Up to 48 control wires at 220 V reach our circuit breaker through a block of 24 equal insulating slices, stacked at 9.65 mm. Each slice holds two screw terminals, one above the other. Yearly need: 72,000.

Measure forward and up from the block's lower rear edge. The block's rear stands against a flat insulating back. The lower contact strip's face is 19 forward, with its M3 screw 36 up. The upper one's is 9 forward, with its screw 52.5 up. Strips are 7.8 wide and 0.8 thick, nut plates 7.8 x 6.4 x 1.5. Each strip's top hooks back over its nut, 5.2 above the screw, and ends 4 behind the strip's face. The screws are 6 long. Each holds a wire clamp 7.4 wide, whose lip reaches 4.4 below the screw's middle; the cell's floor must keep it from turning. Each strip narrows to 1.8 below 6.5 up and leaves through the foot, 2.4 to either side of the cells' middle. From 3 up it slopes back, so the upper one leaves right at the rear edge, where its top is 0.5 up; the insulating back begins 6 up.

Steel rods of 2.5 pass through the stack at (4, 42), (24, 27) and (4, 7).

Top limit: 61 up. Below 18 up, stay within 22 forward, because the breaker is hoisted past. Strips and nuts must drop in by hand without tools.

Each slice is a tray: a web 1.5 thick on one side, and cells 8.15 deep that are open on the other. Strip and nut plate drop in from the side, with 0.35 of play on their 7.8, and the next slice's web shuts them in. One mould with a straight pull makes all 72,000, and half a degree of draft widens the cells toward their open side.

I use flame-retardant PA6 with 30 % glass: it insulates, and it stays stiff under the terminal screws. Most walls are about 1.5, so they cool evenly.

The front is stepped. It stands 21 forward at the foot, which leaves 1 mm to the passing breaker, 29 round the lower terminal and 16 round the upper. The top is at 60.

At the three rods, and at a fourth point (4, 27), the web carries a spigot of 5 x 1.5 that enters a socket in the next slice. It centres the stack and lengthens the creepage path from the cells to the steel rods.

The model, in FreeCAD:

```python
"""Terminal slice. One way of both tiers.
x runs to the right, y rearward and z up. The block's lower rear edge lies at y = 65, z = 371; x = 0 is the cells' middle."""

import FreeCAD as App
import Part
from FreeCAD import Vector
from math import copysign, cos, radians, tan

DRAFT = 0.5
WAY_PITCH = 9.65
SLICE_WALL, SLICE_TOP, LABEL_Y, LABEL_Z = 1.5, 431, 44, 393.5
CELL_HALF = (WAY_PITCH - SLICE_WALL) / 2
TIERS = [(46, 407), (56, 423.5)]  # seat, screw height
FINS, FIN_R, CELL_FLOOR = [(36, 416), (49, SLICE_TOP)], 5, 4.5  # the top corners of the two tiers; a cell's floor under its screw
ROD_D = 2.5
SLICE_RODS = [(61, 413), (41, 398)]
BLOCK_ROD = (61, 378)
SPIGOT_D, SPIGOT_LONG, STACK_PEGS = 5, 1.5, [BLOCK_ROD, (61, 398)]
BLOCK_BACK = 65
BLOCK_FOOT = 371
STRIP_T = 0.8
STRIP_HOOK = 5.2
STRIP_NECK = 377.5
NUT_PLATE, SCREW_ROOM, STRIP_PROP = (7.8, 6.4, 1.5), 6, 387
CREASE_R = 0.01  # an inner corner that the draft opens into a round


def outline(corners, x, inset=0):
    """A polygon (y, z) at x, anticlockwise and moved inwards by inset; a third number rounds that corner."""
    bends = []
    for before, corner, after in zip([corners[-1], *corners], corners, [*corners[1:], corners[0]]):
        p, r = Vector(x, *corner[:2]), corner[2] if len(corner) > 2 else 0
        a = (p - Vector(x, *before[:2])).normalize()
        b = (Vector(x, *after[:2]) - p).normalize()
        p = p + Vector(1, 0, 0).cross(a + b) * (inset / (1 + a.dot(b)))
        if not r:
            bends.append([p])
            continue
        r -= copysign(inset, a.cross(b).x)
        half = a.getAngle(b) / 2
        start, end = p - a * (r * tan(half)), p + b * (r * tan(half))
        middle = p + (b - a).normalize() * (r / cos(half) - r)
        if bends and (bends[-1][-1] - start).Length < 1e-6:
            # two quarter rounds that meet are one half round
            bends[-1] = [bends[-1][0], start, end]
        else:
            bends.append([start, middle, end])
    edges = []
    for bend, following in zip(bends, [*bends[1:], bends[0]]):
        if len(bend) == 3:
            edges.append(Part.Arc(*bend).toShape())
        edges.append(Part.LineSegment(bend[-1], following[0]).toShape())
    return Part.Wire(edges)


def pad(corners, start, end, draft):
    """Extrudes a polygon along x from start to end; draft narrows it on the way."""
    inset = abs(end - start) * tan(radians(draft))
    return Part.makeLoft([outline(corners, start), outline(corners, end, inset)], True, True)


SPIGOTS = SLICE_RODS + STACK_PEGS


def slice_outline():
    (low_y, low_z), (high_y, _), foot = *FINS, BLOCK_FOOT
    return [(BLOCK_BACK, foot), (BLOCK_BACK, SLICE_TOP), (*FINS[1], FIN_R), (high_y, low_z, 0.5), (*FINS[0], FIN_R),
            (low_y, LABEL_Z, 0.5), (LABEL_Y, LABEL_Z, 0.5), (LABEL_Y, foot)]


def slice_web():
    """Its spigots centre it in the slice to its left and lengthen the creepage to the rods."""
    back = -CELL_HALF - SLICE_WALL
    web = pad(slice_outline(), -CELL_HALF, back, 2)
    tip = SPIGOT_D / 2 - SPIGOT_LONG * tan(radians(1))
    spigots = [Part.makeCone(SPIGOT_D / 2, tip, SPIGOT_LONG, Vector(back, y, z), Vector(-1, 0, 0)) for y, z in SPIGOTS]
    rods = [Part.makeCylinder((ROD_D + 0.2) / 2, SLICE_WALL + 2 * SPIGOT_LONG, Vector(back - SPIGOT_LONG, y, z), Vector(1, 0, 0))
            for y, z in SPIGOTS]
    return web.fuse(spigots).cut(rods)


NUT_LEDGE = NUT_PLATE[1] / 2 + 0.1
NUT_DEEP = STRIP_T + NUT_PLATE[2] + 0.1


def terminal_cell(y, z):
    """The wall behind the screw's seat, from the top down: room for nut, screw and the strip's hook."""
    nut, shank, deep = NUT_DEEP, NUT_LEDGE - 1.1, SCREW_ROOM
    under, over = STRIP_HOOK - 0.6, STRIP_HOOK + 0.6
    corners = [(0, over), (deep, over, 0.4), (deep, under, 0.4), (nut, under, 0.5), (nut, shank),
               (deep, shank, 0.5), (deep, -shank, 0.5), (nut, -shank)]
    return [(y + c[0], z + c[1], *c[2:]) for c in corners]


(low_y, low_z), (high_y, high_z) = TIERS
w, r, neck = SLICE_WALL, 0.5, STRIP_NECK + 0.5
parting, rear, back, step = (low_y + high_y + STRIP_T - w) / 2, low_y + SCREW_ROOM + w, BLOCK_BACK - w, FINS[1][0] + w
low_seat, high_seat, roof, floor = low_z - NUT_LEDGE - w, high_z - NUT_LEDGE - w, low_z + STRIP_HOOK + 0.6 + w, high_z - CELL_FLOOR - w

front_wall = [(LABEL_Y, BLOCK_FOOT), (LABEL_Y + w, BLOCK_FOOT), (LABEL_Y + w, LABEL_Z - 2), (low_y, LABEL_Z),
              (low_y, low_z - CELL_FLOOR), (FINS[0][0], low_z - CELL_FLOOR), (FINS[0][0], LABEL_Z, 0.5), (LABEL_Y, LABEL_Z, 0.5)]

parting_wall = [(parting + w, neck), (parting + w, STRIP_PROP, r), (high_y, STRIP_PROP, r), (high_y, STRIP_PROP + w, r),
                (parting + w, STRIP_PROP + w, r), (parting + w, low_seat - 2 * w, CREASE_R), (rear, low_seat), (rear, roof, 1),
                (step, roof, r), (step, floor, r), (high_y, floor, r), (high_y, floor + w), (FINS[1][0], floor + w),
                (FINS[1][0], FINS[0][1], 0.5), (low_y, FINS[0][1]), *terminal_cell(low_y, low_z),
                (low_y + NUT_DEEP, low_seat + w, CREASE_R), (low_y + w, low_seat + w), (low_y + w, low_seat, r),
                (parting, low_seat, r), (parting, neck + w, r), (low_y + STRIP_T, neck + w, r), (low_y + STRIP_T, neck, r)]

sleeve_y = high_y + STRIP_T
sleeve_r = BLOCK_ROD[0] - sleeve_y
rear_wall = [(BLOCK_BACK, BLOCK_ROD[1] - sleeve_r), (BLOCK_BACK, SLICE_TOP), (high_y, SLICE_TOP), *terminal_cell(high_y, high_z),
             (high_y + NUT_DEEP, high_seat + w), (high_y + w, high_seat + w), (high_y + w, high_seat, r), (back, high_seat, r)]
for z in sorted([z for y, z in SPIGOTS if y > high_y], reverse=True):
    rear_wall += [(back, z + sleeve_r), (sleeve_y, z + sleeve_r, sleeve_r), (sleeve_y, z - sleeve_r, sleeve_r)]
    if z > BLOCK_ROD[1]:
        rear_wall.append((back, z - sleeve_r))

# the sockets for the next slice's spigots widen towards their mouths
mouth = SPIGOT_D / 2 + 2 * CELL_HALF * tan(radians(DRAFT))
sockets = [Part.makeCone(SPIGOT_D / 2, mouth, 2 * CELL_HALF, Vector(-CELL_HALF, y, z), Vector(1, 0, 0)) for y, z in SPIGOTS]
walls = [pad(corners, -CELL_HALF, CELL_HALF, DRAFT) for corners in (front_wall, parting_wall, rear_wall)]

result = slice_web().fuse([wall.cut(sockets) for wall in walls]).removeSplitter()
Part.show(result)
```
